To tension the belts, the tail drum's bearings slide along a slotted plate and are then bolted tight. I need whatever the bolts screw into from below, because a spanner can't get in there.

Each bearing has two M10 bolts, 105 mm apart. The plate is 9.5 thick, and its slots let the bolts travel 15 mm either way from the middle. Under the plate there is a space 22 mm high and 172 mm long, closed at both ends and centred on the slots; it is open at the sides. The belts pull each bearing with about 1.2 kN along the slots, and a separate screw pushes against that. The part has to travel with the bearing. 80 a year.

One bar with both threads can't turn when the bolts are tightened, so no second spanner is needed, and it slides along with the bearing. It goes in from the open side.

Length is the tight dimension. The bar is 135 mm long, 15 past each bolt. At the end of its travel it reaches 67.5 + 15 = 82.5 mm from the middle, and the space ends at 86. A thickness of 12.7 mm gives the M10 thread half as much length again as a standard nut's 8.4 mm, which makes up for soft S235, and it leaves over 9 mm below for the bolt ends. A width of 25.4 leaves 7.7 mm beside each thread.

It is flat bar, sawn, then drilled and tapped in a jig. I leave it oiled, since paint would fill the threads.

The model, in CadQuery:

```python
"""Nut bar."""

import cadquery as cq

HEAVY = 12.7
UCP205_BOLTS = 105


def pad(width, length, bolts, thread):
    """Flat bar, tapped for a pillow block."""
    return (
        cq.Workplane("XY")
        .rect(length, width)
        .pushPoints([(-bolts / 2, 0), (bolts / 2, 0)])
        .circle(thread / 2)
    )


result = pad(25.4, UCP205_BOLTS + 30, UCP205_BOLTS, 10).extrude(-HEAVY)
```
